Background: a robot's base has a window in its sloping roof, through which the encoder batteries, their board and the earth screw are reached. This part closes it.

- Window 48 × 96 mm, corners 8 mm.
- Flat seat: from the window's centre 37 mm down the slope and 45 mm up it, and about 135 mm across.
- M4 threads in the casting at (±22, ±55) mm from the centre, the long side being the second number.
- Below it lies a foam gasket, with a 1 mm spacer ring of 6.5 mm at each screw.
- The foam pushes back evenly between the screws, and the lid must not bow enough to leak.
- IP67; knocks from tools and cables; removed with a hex key while the robot stays on its table.
- One per robot, 1,500 a year.

Only four screws hold this lid, and along its length they are 110 mm apart. The foam pushes it up in between, so stiffness sets the thickness. I use 2 mm sheet steel; 1.5 mm would bow (2/1.5)³ = 2.4 times as far.

The lid is 62 × 122 mm, which laps the window by 7 mm at the sides and 13 mm at the ends, where the screws are. It stays on the flat part of the seat. The corners have a 6 mm radius, so they don't catch cables or hands. The holes are 4.5 mm for M4, and the spacer rings under them let the screws be driven tight without crushing the foam.

It needs no bends or threads. DC01 is laser cut and zinc plated against rust.

The part in CadQuery (millimetres):

```python
"""Service lid."""

import cadquery as cq

CLEARANCE = {3: 3.4, 4: 4.5, 5: 5.5, 6: 6.6, 10: 11}
SERVICE_LID = (62, 122)


def corners(u, v):
    return [(-u, -v), (u, -v), (u, v), (-u, v)]


SERVICE_SCREWS = corners(22, 55)
SERVICE_THICK = 2

result = (
    cq.Workplane("XY")
    .rect(*SERVICE_LID)
    .extrude(SERVICE_THICK)
    .edges("|Z")
    .fillet(6)
    .faces(">Z")
    .workplane(origin=(0, 0, SERVICE_THICK))
    .pushPoints(SERVICE_SCREWS)
    .hole(CLEARANCE[4])
)
```
